Plain bearing for a gripper jaw, 8,000 a year. The jaw is glass-filled nylon and rocks through 10° on a fixed, ground stainless dowel, 3 mm m6, up to 5 million times. Datum: the jaw's middle plane. The bearing sits in the jaw's hub, whose ends lie 5.1 mm either side of that plane, and must end level with them, as it rubs with them on the body's cheeks. The plastic round it ends 3.6 mm from the axis in places, and at least 1.2 mm of it must remain. The dowel's load is 340 N at most, when one jaw alone meets a fixed part with its tip at 7 bar and the teeth bring it the other jaw's moment too; it is 240 N when the jaw shuts empty on its stop. Play at the dowel should stay under 0.04 mm, since it adds to the gripper's centring error. Greased at assembly, dry surroundings, 5 to 60 °C.

Slow rocking under at most 340 N suits greased phosphor bronze: over 3.03 × 10.2 mm the pressure is 11 MPa. A sintered bush would need its own tool, which 8,000 a year hardly repay, so it is turned and reamed from bar.

The length is 10.2 mm, level with both ends of the hub. The bore of 3.03 mm leaves 0.02 to 0.03 mm on the dowel. Outside it measures 4.55 mm, for a 4.5 mm seat, which strains the plastic by about 1% and leaves 1.35 mm of it at the thinnest place. A knurl round the middle, which isn't drawn, holds it in the jaw; its crests bite 0.1 mm further and still leave 1.25 mm. The bronze wall is then 0.76 mm. Chamfers of 0.3 mm outside lead it into the jaw, and 0.15 mm inside lead the dowel in without eating up the thin wall.

The model, in CadQuery:

```python
"""Pivot bush. A tube with a lead-in at each end, outside and inside. The knurl round its middle isn't drawn; its crests stand 0.1 mm proud."""

import cadquery as cq

BUSH_PRESS = 0.05
BREAK = 0.3  # lead-in chamfers
JAW_W = 10
LAND_H = 0.1
BUSH_SEAT_D, BUSH_BORE = 4.5, 3.03
BORE_BREAK = 0.15  # lead-in of the thin-walled bores
BUSH_L = JAW_W + 2 * LAND_H
BUSH_D = BUSH_SEAT_D + BUSH_PRESS

bush = (
    cq.Workplane("XY")
    .cylinder(BUSH_L, BUSH_D / 2)
    .faces("<Z or >Z")
    .edges()
    .chamfer(BREAK)
    .faces(">Z")
    .workplane()
    .hole(BUSH_BORE)
    .faces("<Z or >Z")
    .edges(cq.selectors.RadiusNthSelector(0))
    .chamfer(BORE_BREAK)
)

result = bush
```
